Each hot-plug drive needs a front lever that pulls its carrier home and springs open when released. Use x from the bay's middle, y forward from the server's rear edge, z from its underside.

It turns on a 3 mm pin at y 786, z 13, in a fork 8.9 mm wide at its mouth and 8.5 mm at its back. A 5 mm coil spring at z 21.2 bears on it from behind, with its front end at y 785 when shut, pushing 5.6 N.

The cage floor, z 4 to 5, has a window at x ±5, y 773.5 to 780.5. Bearing on the window's front edge must draw the carrier rearward. After 30° of opening the lever must be clear of the floor. A stop in the fork, with its front at y 777, z 13.6 to 16.5, must end the swing there.

When shut, a stop bar's front is at y 784.4, z 69.4 to 71. A sprung catch hangs to z 73.2, with its rear face at y 787.1. Fingers push up to 30 N at z 68. Make 240,000 a year.

A finger acts 55 mm above the pin and the floor window 8.5 mm below it, a ratio of 6.5. A 30 N push therefore puts 194 N on the lug that enters the window.

The lug is 2.5 mm thick and 8 mm wide. With the load 2.5 mm from its root it sees 194 × 2.5 / 8.3 = 58 MPa. That is about where PC-ABS gives way, so the lever is moulded in flame-retardant PA6 with 30% glass.

At 8 mm wide it turns freely in the fork. The bar is 5 mm deep near the pin, where bending is greatest, and thins to 3 mm near the top. The tip rises to z 74.2, so the catch holds it by 1 mm. At 30° the lug stands about 2 mm above the floor.

Two low ribs, 5.6 mm apart, keep the spring in place. The whole profile lies in one plane, so the part is moulded on its side without slides.

CAD program (OpenSCAD, mm):

```openscad
// Drive lever.

$fn = 96;

SIDES = [-1, 1];
DRAFT = 0.6;
GRILLE_Y = 773;
PIVOT = [786, 13];
LEVER_X = [-4, 4];
TONGUE_Z = 74.4;
FORK_TOP = 25.5;
// this spring throws the lever open
KICK_OUTER = 5;
KICK_FITTED_LENGTH = 12;
KICK_Z = 21.2;
eps = 0.01;

function about(size, middle = 0) = [middle - size / 2, middle + size / 2];

// A polygon in y and z, counterclockwise, extruded along x from the first end
// to the second. It narrows by the taper; its inner corners become cones.
module prism(ends, points, taper) {
    n = len(points);
    inset = (ends[1] - ends[0]) * tan(taper);

    // the far outline, each point with the index of the corner it belongs to
    rim = [
        for (i = [0 : n - 1])
            let (
                p = points[i],
                u = p - points[(i + n - 1) % n],
                v = points[(i + 1) % n] - p,
                turn = atan2(cross(u, v), u * v),
                normal = atan2(u[1], u[0]) + 90,
                steps = turn < 0 ? ceil($fn * -turn / 360) : 0
            )
            for (k = [0 : steps])
                let (
                    a = normal + (steps > 0 ? turn * k / steps : turn / 2),
                    r = steps > 0 ? inset : inset / cos(turn / 2)
                )
                [i, p + r * [cos(a), sin(a)]]
    ];
    m = len(rim);

    polyhedron(
        points = concat(
            [for (p = points) [ends[0], p[0], p[1]]],
            [for (q = rim) [ends[1], q[1][0], q[1][1]]]
        ),
        faces = concat(
            [[for (i = [0 : n - 1]) i]],
            [[for (j = [m - 1 : -1 : 0]) n + j]],
            [for (j = [0 : m - 1]) [rim[j][0], n + j, n + (j + 1) % m]],
            [
                for (j = [0 : m - 1])
                    let (next = (j + 1) % m)
                    if (rim[j][0] != rim[next][0])
                        [rim[j][0], n + next, rim[next][0]]
            ]
        )
    );
}

// A box that narrows from the first end to the second.
module drafted(ends, u, v) {
    prism(ends, [[u[0], v[0]], [u[1], v[0]], [u[1], v[1]], [u[0], v[1]]], DRAFT);
}

module cone(ends, bottom_radius, top_radius) {
    translate([ends[0], PIVOT[0], PIVOT[1]])
        rotate([0, 90, 0])
            cylinder(h = ends[1] - ends[0], r1 = bottom_radius, r2 = top_radius);
}

y = PIVOT[0];
z = PIVOT[1];
back = GRILLE_Y + KICK_FITTED_LENGTH;
top = TONGUE_Z - 0.2;

difference() {
    union() {
        prism(LEVER_X, [
            [back, z],
            [y + 4, z],
            [y + 4, top - 6.8],
            [y + 1, top - 3.8],
            [y + 1, top],
            [y - 1.5, top],
            [y - 1.5, top - 5],
            [y + 1, top - 9],
            [back, FORK_TOP + 2]
        ], DRAFT);

        // lug
        prism(LEVER_X, [
            [y - 2.5, z + 2],
            [y - 8.5, z - 4.5],
            [y - 8.5, z - 10],
            [y - 6, z - 10],
            [y - 6, z - 6],
            [y - 1, z - 3]
        ], DRAFT);

        // the spring sits between these ribs
        for (s = SIDES)
            drafted(LEVER_X, [back - 1.2, back + 1], about(1.6, KICK_Z + s * (KICK_OUTER / 2 + 1.1)));

        cone(LEVER_X, 4.5, 4.4);
    }
    cone([LEVER_X[0] - eps, LEVER_X[1] + eps], 1.6, 1.7);
}
```
